The arms of a drone plug into sockets in its hull. This ring sits on the front right arm, keeps its motor upright, and must refuse the other three sockets.

- The arm is a carbon tube, 16 mm outside, which runs on 24.5 mm into the socket and bears the bending there.
- The socket's mouth has two slots, 4.1 mm wide and 8.3 mm deep: one on top, one 90° clockwise seen from the motor. At the other corners the second slot lies at 115, 140 or 165°.
- A loose collar pulls the ring against the mouth. It is 21.5 mm long with a 3 mm lip, and clears 19 mm inside. The socket has 7.5 mm of thread for it.
- Electrical contacts meet over the last 5 mm of travel. At a wrong corner neither they nor the collar may catch.
- A 2 mm pin on top, 5.5 mm from the lip, sets the ring on the tube.
- 150 a year.

Length settles most of this ring. The body is 11 mm long, so the tightened collar covers all 7.5 mm of the socket's thread (21.5 - 3 - 11). Two dogs stand 8 mm beyond the body. At a wrong corner at least one of them meets the socket's face and holds the arm 8 mm out, beyond the reach of both the collar's thread and the 5 mm contacts.

The dogs are 4 mm wide in slots of 4.1, which leaves the motor about a third of a degree of lean either way. Their tips have 0.8 mm chamfers to find the slots.

It is turned from aluminium 6061-T6, with outside and bore in one chucking. At 18.6 mm it passes the collar, and the 16.1 mm bore leaves room for adhesive on the tube. The mill then leaves the two dogs standing, and the pin's hole is reamed in a jig.

CAD program (CadQuery, mm):

```python
"""Front right ferrule."""

import cadquery as cq

TUBE_D = 16
LEAD_IN = 0.4
PIN_FIT = 2.02
FERRULE_D, FERRULE_L, FERRULE_PIN, TUBE_SEAT = 18.6, 11, 5.5, 16.1
DOG_W, DOG_L, DOG_LEAD = 4, 8, 0.8  # the dogs enter before the contacts, and hold a wrong arm so far out that its collar cannot catch
ARM_CODES = {"Front right": 90, "Rear left": 115, "Front left": 140, "Rear right": 165}  # degrees from the top dog to the second


def turned(points):
    """A half section revolved about z."""
    return cq.Workplane("XZ").polyline(points).close().revolve(360, (0, 0), (0, 1))


def seat(d, depth):
    """What is cut away for a round seat that runs along +z from its mouth, with a lead-in."""
    return turned([(0, 0), (d / 2 + LEAD_IN, 0), (d / 2, LEAD_IN), (d / 2, depth), (0, depth)])


def dog_angles(corner):
    """About the arm, in the axes of ferrule and socket, whose -x is up."""
    return 180, 180 + ARM_CODES[corner]


corner = "Front right"

half, tip = DOG_W / 2, FERRULE_L + DOG_L
dog = [(half, 0), (half, tip - DOG_LEAD), (half - DOG_LEAD, tip), (DOG_LEAD - half, tip), (-half, tip - DOG_LEAD), (-half, 0)]
dog_bar = cq.Workplane("YZ").workplane(offset=TUBE_D / 4).polyline(dog).close().extrude(TUBE_D / 2)

ferrule = cq.Workplane("XY").box(2 * FERRULE_D, 2 * FERRULE_D, FERRULE_L, centered=(True, True, False))
for angle in dog_angles(corner):
    ferrule = ferrule.union(dog_bar.rotate((0, 0, 0), (0, 0, 1), angle))

pin_hole = cq.Workplane("YZ").center(0, FERRULE_PIN).circle(PIN_FIT / 2).extrude(-FERRULE_D)
ferrule = (
    ferrule
    .intersect(cq.Workplane("XY").circle(FERRULE_D / 2).extrude(tip))
    .cut(seat(TUBE_SEAT, tip))
    .cut(pin_hole)
)

result = ferrule
```
